Each side of a laser cutter's gantry runs on a linear rail and is driven along a rack. Design the pad that seats both. Measure x from the rail's middle, y from the pad's middle, z from the rail's seat (mm).
- Below: a welded frame, top at z -18, x -40 to 110.
- Rail: 20 wide, 3040 long; 51 M5 screws at 60 pitch enter by 11.
- Rack: from x 45, 22 wide, 2920 long; 23 M6 screws at 125 pitch, x 54, enter by 10. An 8 mm pin at y 62.5 enters by 8 and takes 1600 N of thrust.
- An inductive switch of 12 diameter and range 4 travels at x 27.5, its face at z 5. It must drop out 4 past each end of the 2500 travel.
- Shock absorber posts stand from x 71 outward.
- The two ways, 1530 apart, must be level and parallel.
- 400 a year.

Rail and rack must lie straight and parallel over 3 m, on a frame that welding has distorted. So the pad is S235 flat bar, welded on and stress-relieved with the frame. Both pads are then milled, drilled and tapped in one set-up, which makes the two ways level and parallel.

A rib 35 mm wide and 3 mm high stays between the seats. The rail bears against one flank and the rack against the other. The pin carries the thrust at 1600 / 50 = 32 N/mm² of shear. The 18 mm pad keeps 4.6 mm below the deepest thread.

The rib is also the switch's target, 2 mm below its face. At each end a notch of 22 x 50 mm begins 1254 mm from the middle, 4 mm past the travel. Its floor, 8 mm down, is 10 mm from the switch. Cutting away only the rib would leave 5 mm, too close to the range of 4 mm.

The part in CadQuery (millimetres):

```python
"""Way pad. Seats of rail and rack, milled after welding; both bear against the rib between them."""

import cadquery as cq

PITCH = {2: 0.4, 3: 0.5, 4: 0.7, 5: 0.8, 6: 1, 8: 1.25, 10: 1.5, 20: 2.5}


def spaced(count, pitch, middle=0):
    return [middle + pitch * (k - (count - 1) / 2) for k in range(count)]


Y_TRAVEL = 2500
DECK_Z = 490
RAIL_BEAM_H = 90
RAIL_PITCH = 60
RACK_PITCH = 125
RACK_PIN_L = 32
RACK_X = 45
RACK_H = 24
RIB_H = 3
RACK_HOLE_X = RACK_X + 9
RACK_PIN = (RACK_HOLE_X, RACK_PITCH / 2, RACK_H - RACK_PIN_L)
SWITCH_LEAD = 4
WAY_Z = 598
PAD_X0 = -19
PAD_X1 = 71
PAD_L = 3150
Y_RAIL_L = 3040
Y_RACK_L = 2920
Y_RAIL_SCREWS = (5, 20, [(0, y, 9) for y in spaced(51, RAIL_PITCH)])
Y_RACK_SCREWS = (6, 25, [(RACK_HOLE_X, y, 15) for y in spaced(Y_RACK_L // RACK_PITCH, RACK_PITCH)])
Y_SENSOR_X = 27.5
NOTCH_W = 22
NOTCH_L = 50
NOTCH_DEPTH = 8
DOWEL_D = 8


def block(x0, x1, length, z0, z1):
    return cq.Workplane("XY", origin=((x0 + x1) / 2, 0, z0)).box(x1 - x0, length, z1 - z0, centered=(True, True, False))


def tap(d, length, points):
    """Tapped holes for a row of screws, three pitches deeper than their tips."""
    return cq.Workplane("XY").pushPoints(points).circle(d / 2).extrude(-(length + 3 * PITCH[d]))


limit_notches = (
    cq.Workplane("XY", origin=(0, 0, RIB_H - NOTCH_DEPTH))
    .pushPoints([(Y_SENSOR_X, y) for y in spaced(2, Y_TRAVEL + NOTCH_L + 2 * SWITCH_LEAD)])
    .rect(NOTCH_W, NOTCH_L)
    .extrude(NOTCH_DEPTH)
    .edges("|Z")
    .fillet(7)
)

dowel_hole = cq.Workplane("XY", origin=(0, 0, -2)).pushPoints([RACK_PIN]).circle(DOWEL_D / 2).extrude(RACK_PIN_L)

pad = (
    block(PAD_X0, PAD_X1, PAD_L, DECK_Z + RAIL_BEAM_H - WAY_Z, 0)
    .union(block(10, RACK_X, Y_RAIL_L, 0, RIB_H))
    .cut(limit_notches)
    .cut(tap(*Y_RAIL_SCREWS))
    .cut(tap(*Y_RACK_SCREWS))
    .cut(dowel_hole)
)

result = pad
```
